- Needed: 60,000 a year, for a pet camera with two gearmotors and a loudspeaker in the same housing.
- It holds a microphone capsule, 4 mm across and 1.5 mm thick with leads at its back, behind a perforated front panel.
- It should pass sound from one panel hole only, and keep out sound and shake from inside.
- Datum: that hole's axis and the panel's flat back.
- The hole is 1.3 mm across. Its neighbours are 2.46 mm away sideways and 2.5 mm up and down.
- Round it, on the panel's back, stands a square-cornered pocket, 6.4 × 6.5 mm inside and 3 mm deep.
- Both fits must hold without glue or screws.

A soft block that fills the pocket does the sealing, the holding and the damping at once, so I press it in silicone. It is 0.2 mm larger than the pocket each way, and its bore is 3.75 mm for the 4 mm capsule; both stay put by squeeze.

The front is a 1.5 mm lip with a 2 mm sound hole. The nearest other panel holes begin 1.8 mm from the axis, so 0.8 mm of silicone lies between them and the sound hole, and the rest of the face shuts them off.

The block is 4 mm long. Its last millimetre stands out of the pocket, which gives fingers something to push. The capsule's back then lies 1 mm inside the bore, whose mouth has a small chamfer to lead it in.

The part in CadQuery (millimetres):

```python
"""Microphone boot."""

import cadquery as cq

LEAD_IN = 0.3
COLUMNS = 40
GRILLE_SPAN = 96
PITCH = 2.5
COLUMN_PITCH = GRILLE_SPAN / (COLUMNS - 1)
MIC_POCKET = (3 * COLUMN_PITCH - 1, 3 * PITCH - 1, 3)
MIC_D = 4
BOOT_LIP = 1.5

part = (
    cq.Workplane("XY")
    .rect(MIC_POCKET[0] + 0.2, MIC_POCKET[1] + 0.2)
    .extrude(-MIC_POCKET[2] - 1)
    .edges("|Z")
    .fillet(0.6)
)

# Cored holes with a lead-in chamfer; seats that grip have no draft.
part = (
    part.faces("<Z")
    .workplane(origin=(0, 0, 0))
    .cboreHole(2, MIC_D - 0.25, MIC_POCKET[2] + 1 - BOOT_LIP)
    .faces("<Z")
    .edges(cq.selectors.RadiusNthSelector(-1))
    .chamfer(LEAD_IN)
)

result = part
```
